The carriage of a linear slide is driven through this housing, which joins it to a ball nut: 36 g6 body, 41 long, behind a flange with six M6 screws on a 47 mm circle, two level with the axis and four at 45° above and below. Taking the screw axis and the line of the carriage's two dowels (6 mm, at ±30, reaching 8.5 mm down) as datum, the nut's flange seats 23 mm toward the motor, the carriage's packed face is 23 mm above the axis, and its M6 screws lie on 30 x 60 around the dowels. The housing also carries four 20 mm buffers with M6 x 18 studs, 16 mm below the axis, at ±37 on the motor side and ±20 on the other. It runs in a channel with its floor 28 mm below the axis and walls at ±49, between guide blocks at ±43.5 higher up, and its top enters a groove in the carriage with walls at ±40; the stroke allows 64 mm of length. It takes 5.1 kN in a stall and 8.5 kN on a buffer pair. Yearly need: 400.

The nut must drive the carriage without bending the screw, so the housing has to settle where the screw wants it.

I mill it from 6061-T6, with flange face, bore and top seat cut in one holding so that they agree. The 36 H7 bore locates the nut. In the top, the dowels enter slots 8 long across the travel and 6.03 wide along it. They take thrust and keep the housing square, while it can still shift sideways before the four M6 screws are tightened.

The body is 78 wide, which passes between the guide blocks and leaves 1 mm on each side in the carriage's groove. Low lugs widen it to 94 and are 20 high, so the outer buffers have full backing. Lugs and sole stay 2 mm from the channel's walls and floor. The length of 60 leaves 4 mm of the stroke's allowance, 2 mm of overtravel at each end. The buffer threads are 20 deep for the 18 mm studs.

CAD program (OpenSCAD, mm):

```openscad
// Nut housing. The origin lies on the screw's axis, under the dowels.

$fn = 96;
eps = 0.01;

THREAD_D = 6;
PITCH = 1;
TAP_DRILL = 5;
RUN_OUT = 3;  // pitches drilled beyond a blind thread
DRILL_POINT = 140;
EDGE = 0.5;  // edge breaks and lead-ins
DOWEL_D = 6;
SLIP = 0.03;
SEAT_Z = 46;
FLOOR_Z = 27;
CHANNEL_W = 98;
BLOCK_H = 30;
TUNNEL_H = 4;
SCREW_Z = 55;
NUT_BORE = 36;
FLANGE_PCD = 47;
FLANGE_ANGLES = [0, 45, 135, 180, 225, 315];
NUT_HOLES_X = 30;
NUT_HOLES_Y = 60;
NUT_HOUSING_L = 60;
NUT_HOUSING_W = 78;
FLANGE_BACK = 23;  // the flange seats so far behind the dowels
NUT_THREAD = 14;
FLANGE_THREAD = 12;
NUT_DOWEL_DEPTH = 10;
DOWEL_SLOT_L = 8;
PACKER_T = 2;
BUFFER_D = 20;
BUFFER_THREAD = 20;
FAR_BUFFER_SPAN = 40;  // between the two buffers on the side away from the motor
RUNNING_GAP = 2;  // from nut housing and buffers to the channel's floor and walls
PLATE_Z = SEAT_Z + BLOCK_H;
CENTRE_H = SCREW_Z - FLOOR_Z;
NUT_SEAT = PLATE_Z + TUNNEL_H - PACKER_T - SCREW_Z;
LUG_W = CHANNEL_W - 2 * RUNNING_GAP;
LUG_DROP = CENTRE_H - RUNNING_GAP;  // low lugs back the outer buffers
BUFFER_Z = BUFFER_D / 2 - LUG_DROP;

// The corners of a rectangle a x b.
function grid(a, b) = [for (p = [[-1, -1], [1, -1], [1, 1], [-1, 1]]) [p[0] * a / 2, p[1] * b / 2]];

SIDES = [-1, 1];
NUT_POINTS = grid(NUT_HOLES_X, NUT_HOLES_Y);
NUT_DOWELS = [for (s = SIDES) [0, s * NUT_HOLES_Y / 2]];
FLANGE_POINTS = [for (a = FLANGE_ANGLES) FLANGE_PCD / 2 * [cos(a), sin(a)]];
NEAR_BUFFERS = [for (s = SIDES) [s * (LUG_W - BUFFER_D) / 2, BUFFER_Z]];
FAR_BUFFERS = [for (s = SIDES) [s * FAR_BUFFER_SPAN / 2, BUFFER_Z]];

module top(z) {
    translate([0, 0, z]) children();
}

// Square to the screw, facing away from the motor.
module front(x) {
    translate([x, 0, 0]) rotate([90, 0, 90]) children();
}

// Square to the screw, facing the motor end.
module back(x) {
    translate([x, 0, 0]) rotate([90, 0, -90]) children();
}

module spots(points) {
    for (p = points) translate(p) children();
}

// A through bore with a lead-in at both ends.
module bore(d, depth, lead_in) {
    r = d / 2;
    rotate_extrude()
        polygon([
            [0, -depth - eps],
            [r + lead_in + eps, -depth - eps],
            [r, -depth + lead_in],
            [r, -lead_in],
            [r + lead_in + eps, eps],
            [0, eps]
        ]);
}

function point_length(d, angle = DRILL_POINT) = d / 2 / tan(angle / 2);

function drill_depth(thread) = thread + ceil(RUN_OUT * PITCH);

module tapped_hole(thread) {
    depth = drill_depth(thread);
    rotate_extrude()
        polygon([
            [0, -depth - point_length(TAP_DRILL)],
            [TAP_DRILL / 2, -depth],
            [TAP_DRILL / 2, -thread],
            [THREAD_D / 2, -thread],
            [THREAD_D / 2, eps],
            [0, eps]
        ]);
}

module dowel_slot(length, d, depth) {
    ends = [for (s = SIDES) [0, s * (length - d) / 2]];
    hull()
        spots(ends)
            translate([0, 0, -depth]) cylinder(d = d, h = depth + eps);
    hull()
        spots(ends)
            translate([0, 0, -EDGE])
                cylinder(r1 = d / 2, r2 = d / 2 + EDGE + eps, h = EDGE + eps);
}

// A housing seen along the screw, about its axis: a body between two low feet, whose sole lies drop under the axis.
module pedestal_outline(foot_w, foot_h, body_w, height, drop = CENTRE_H) {
    half = [
        [foot_w / 2, -drop],
        [foot_w / 2, foot_h - drop],
        [body_w / 2, foot_h - drop],
        [body_w / 2, height - drop]
    ];
    polygon(concat(half, [for (i = [3:-1:0]) [-half[i][0], half[i][1]]]));
}

module flange_face() {
    back(-FLANGE_BACK) children();
}

module far_face() {
    front(NUT_HOUSING_L - FLANGE_BACK) children();
}

module seat() {
    top(NUT_SEAT) children();
}

difference() {
    front(-FLANGE_BACK)
        linear_extrude(NUT_HOUSING_L)
            pedestal_outline(LUG_W, BUFFER_D, NUT_HOUSING_W, LUG_DROP + NUT_SEAT, LUG_DROP);

    flange_face() bore(NUT_BORE, NUT_HOUSING_L, EDGE);
    flange_face() spots(FLANGE_POINTS) tapped_hole(FLANGE_THREAD);
    flange_face() spots(NEAR_BUFFERS) tapped_hole(BUFFER_THREAD);
    far_face() spots(FAR_BUFFERS) tapped_hole(BUFFER_THREAD);
    seat() spots(NUT_POINTS) tapped_hole(NUT_THREAD);

    // the dowels square the housing and take thrust; in these slots it finds the screw sideways
    seat() spots(NUT_DOWELS) dowel_slot(DOWEL_SLOT_L, DOWEL_D + SLIP, NUT_DOWEL_DEPTH);
}
```
